A drone's arm folds about this part. Take the joint's mid-plane as datum. The arm's two bushes, 5 mm E10 bore, are centred 14.8 mm either side. Two fixed lugs carry the ends: one supports it through a 5 mm sleeve, centred at 20.45 mm; the other has a 5 mm bore centred at 19.65 mm and an outer face at 22 mm, where a 9 mm washer with a hole for M3 lies. On the sleeve's side, 10 mm disc springs end at 24.2 mm when they press with the wanted 975 N; the pull must be adjustable from the washer's side. Thrust puts 1,700 N across the bushes. It works in the wet; 1,200 a year.

Each bush passes on 850 N. Over the 5.65 mm to the sleeve's support, that bends a 4.96 mm shank to 850 × 5.65 / 12 = 400 MPa. On the other side the lever is shorter, but an M3 thread hollows the shank, and the stress is about the same. The springs add up to 80 MPa. I choose 42CrMo4 bar, sold quenched and tempered with at least 750 MPa yield, so the pin is turned as bought and needs only black zinc.

The 10.5 mm head covers the springs. The shank is 45.7 mm long and ends 0.5 mm short of the washer, so a screw in its 8 mm deep thread draws on the springs before the pin can bottom. A 1.2 mm slot in the head holds the pin while that screw is set.

CAD program (build123d, mm):

```python
"""Pivot pin. z = 0 is the head's underside, 24.16 mm from the joint's mid-plane on the sleeve's side; the shank runs down from it, along -z."""

from build123d import *

M3 = 3
BREAK = 0.3  # chamfer round the shank's end and the head's top
JOINT_W = 44
PIVOT_D, PIVOT_PLAY, PIVOT_HEAD_D, HEAD_T = 5, 0.04, 10.5, 2
PIVOT_THREAD, PIVOT_DRAW = 8, 0.5  # the pin ends short of its washer, so that the screw sets the pull on the springs
DRIVER_SLOT_W, DRIVER_SLOT_DEPTH = 1.2, 1
KNUCKLE_W = 32.6
BUSH_T = 1
DRAG_L = 5.3
DISCS = 3
DISC_T = 0.5
DISC_CONE = 0.25
DISC_SET = 0.19
FLANGE_Y = KNUCKLE_W / 2 + BUSH_T
DISC_Y = FLANGE_Y + DRAG_L
PIVOT_HEAD_Y = DISC_Y + DISCS * DISC_T + DISC_CONE - DISC_SET
PIVOT_L = PIVOT_HEAD_Y + JOINT_W / 2 - PIVOT_DRAW
BASE = (Align.CENTER, Align.CENTER, Align.MIN)

with BuildPart() as pin:
    Cylinder(PIVOT_HEAD_D / 2, HEAD_T, align=BASE)
    Cylinder((PIVOT_D - PIVOT_PLAY) / 2, PIVOT_L, align=(Align.CENTER, Align.CENTER, Align.MAX))
    rims = pin.edges().filter_by(GeomType.CIRCLE).sort_by(Axis.Z)
    chamfer([rims[0], rims[-1]], BREAK)
    with Locations(Pos(0, 0, -PIVOT_L) * Rot(180, 0, 0)):
        Hole(M3 / 2, PIVOT_THREAD)
    with Locations((0, 0, HEAD_T)):
        Box(PIVOT_HEAD_D, DRIVER_SLOT_W, 2 * DRIVER_SLOT_DEPTH, mode=Mode.SUBTRACT)

result = pin.part
```
